- Stops a removable guard plate from jumping off the basket rail on which it hangs by a hook.
- Datum: the axis of a star knob on the guard's inner side; its M6 stud, 12 mm long from the knob's seat, comes out through the 2 mm plate. The keeper lies on the plate's outer face.
- The rail, 30 mm square, touches the plate's inner face. Its underside is 193 mm above the knob.
- An opening in the plate leads in under the rail: 41 wide, from 184.5 to 192.5 above the knob.
- Someone may pull the guard up with 200 N.
- Released and set by hand, without tools or loose parts.
- One to a machine, 200 a year, outdoors.

The guard must be held down where the rail is, but clamped where a hand can turn a knob. A folded angle joins the two places: a tongue through the opening and under the rail, and a long leg down to the knob.

It is laser-cut from 3 mm S235 and folded once. The tongue's top lies 192 mm above the knob, which leaves 1 mm under the rail, and it reaches 12 mm in under the rail's 30. At 40 mm wide it passes the opening with 0.5 mm a side. If 200 N bear on the tip, about 16 mm from the leg, the fold sees some 53 MPa.

An 8.7 mm hole takes an M6 clinch nut, so the knob has a thread and no nut can fall. Knob and keeper must not fall either. To free the rail, the tongue must come out by its whole reach, but a 12 mm stud leaves the nut after 8, and both would end up loose, the keeper on the outside of the basket. So the tongue reaches 12 mm under the rail and not 26, and the knob's designer is asked for a 25 mm stud, its end staked once it is through the nut; that gives some 15 mm of travel, and nothing comes off. When the knob is tight, the stud stands 16 mm out of the nut. The leg ends 16 mm below the knob, with its corners rounded to 8 mm for the hand.

The model, in build123d:

```python
"""Guard keeper. Lies on the guard's outer face (y = 0), with its nut on the origin. Its tongue reaches through the guard and under the rail."""

from build123d import *

BEND_R = {2: 2, 3: 4, 4: 4, 8: 10}  # inside radius by sheet thickness
CLINCH_D = 8.7
DECK_Z = 600
RAIL = 30
RAIL_TOP = DECK_Z + 1100
RAIL_ZS = (1160, RAIL_TOP - RAIL / 2)
GUARD_T = 2
GUARD_PLAY = 1
GUARD_KNOB_AT = (543, 952)
KEEPER_W, KEEPER_T, KEEPER_TONGUE, KEEPER_TAIL = 40, 3, 12, 16  # the knob clamps a keeper whose tongue lies under the rail, and comes out within the travel of the knob's staked stud


def folded(points, t):
    """Section of a sheet whose left face follows the points round square corners."""
    ways = [(Vector(b) - Vector(a)).normalized() for a, b in zip(points, points[1:])]
    rights = [Vector(w.Y, -w.X) * t for w in ways]
    left = [Vector(p) for p in points]
    right = [p + s for p, s in zip(left, [rights[0], *(a + b for a, b in zip(rights, rights[1:])), rights[-1]])]
    with BuildSketch() as sketch:
        Polygon(*right, *left[::-1], align=None)
        for k in range(1, len(points) - 1):
            inner, outer = (left[k], right[k]) if ways[k - 1].cross(ways[k]).Z > 0 else (right[k], left[k])
            fillet(sketch.vertices().sort_by_distance(outer)[0], BEND_R[t] + t)
            fillet(sketch.vertices().sort_by_distance(inner)[0], BEND_R[t])
    return sketch.sketch


def holes(points, d, plane, depth, both=False):
    """Round holes at points of a plane, to be subtracted."""
    with BuildPart() as pins:
        with BuildSketch(plane):
            with Locations(*points):
                Circle(d / 2)
        extrude(amount=depth, both=both)
    return pins.part


KEEPER_TOP = RAIL_ZS[0] - RAIL / 2 - GUARD_PLAY

top = KEEPER_TOP - GUARD_KNOB_AT[1]
with BuildPart() as keeper:
    with BuildSketch(Plane.YZ):
        add(folded([(-GUARD_T - KEEPER_TONGUE, top), (KEEPER_T, top), (KEEPER_T, -KEEPER_TAIL)], KEEPER_T))
    extrude(amount=KEEPER_W / 2, both=True)
    fillet(keeper.edges().filter_by(Axis.Y).group_by(Axis.Z)[0], 8)
    add(holes([(0, 0)], CLINCH_D, Plane.XZ, -KEEPER_T), mode=Mode.SUBTRACT)

result = keeper.part
```
